Two pawls stop the ratchet of a hoist's load brake; 8,000 a year. While lifting they click over its teeth, while holding they carry the load's torque. Either may have to take all of it: 600 N.

Take the pivot as origin, x right, y up, in mm. The pivot is a 10 mm pin with 4.2 between its shoulder and a circlip. The ratchet's axis is at -50, -31. It has 24 teeth, 90 across the tips and 80 across the roots, and is 4.8 thick, centred on the pawl's space. The tooth that bears has a radial face, from -10 to -5 at y = -31, and pushes upward. The next tooth's tip is at -6.2, -20.5 and must stay clear.

A spring's wire end, 1.2 thick, presses on the outer flank at about 5, -14, towards the ratchet. The space is dry and dusty.

The tooth pushes up along a line some 7 mm to the ratchet's side of the pivot. That turns the nose inward, so the load pulls the pawl into mesh and the spring only has to bring it there.

The shape is a short strut from a round boss, 18.4 mm across, to a nose 7.5 wide. The nose sits 0.1 mm off the tooth's face and 0.25 off the root. The inner edge steps back to clear the next tip by about 0.7 mm. The outer flank is straight, where the spring's wire rests.

At 4 mm thick the pawl has 0.2 mm of play under the circlip and lies within the ratchet's width. Nose and tooth touch over about 4 x 3.25 mm, as the nose's rounded corner takes 1.5 mm off its flat, so 600 N gives 46 MPa. The 10.2 mm hole turns freely.

It is flat and needed in thousands, so it is pierced and blanked. 16MnCr5, case hardened, gives a hard nose on a tough body.

CAD program (OpenSCAD, mm):

```openscad
// Pawl.

$fn = 96;

RATCHET_ROOT = 80;
PAWL_AT = [50, 31];
PAWL_T = 4;
PAWL_BOSS = 9.2;
PAWL_PIN_D = 10;
NOSE_R = 1;
eps = 0.01;

// the nose, in the root of a tooth
x = RATCHET_ROOT / 2 + 0.25 - PAWL_AT[0];
y = 0.1 - PAWL_AT[1];

function unit(v) = v / norm(v);

// Arc of radius r in the corner p of a counterclockwise outline, between its neighbours a and b
function fillet(a, p, b, r, steps = 24) =
    let (
        u = unit(a - p),
        v = unit(b - p),
        half = acos(u * v) / 2,
        c = p + unit(u + v) * r / sin(half),
        t = p + u * r / tan(half) - c,
        start = atan2(t[1], t[0]),
        sweep = 180 - 2 * half
    )
    [for (i = [0 : steps])
        c + r * [cos(start + sweep * i / steps), sin(start + sweep * i / steps)]];

module flat() {
    heel = [x, y];
    toe = [x + 7.5, y];
    front = [PAWL_BOSS - 0.6, -3.2];
    back = [-5, y + 11.5];

    polygon(concat(
        fillet(back, heel, toe, NOSE_R),
        fillet(heel, toe, front, NOSE_R),
        [front, [-5, 0], back]
    ));
    circle(PAWL_BOSS);
}

module pawl() {
    difference() {
        linear_extrude(PAWL_T) flat();
        translate([0, 0, -eps])
            cylinder(r = PAWL_PIN_D / 2 + 0.1, h = PAWL_T + 2 * eps);
    }
}

pawl();
```
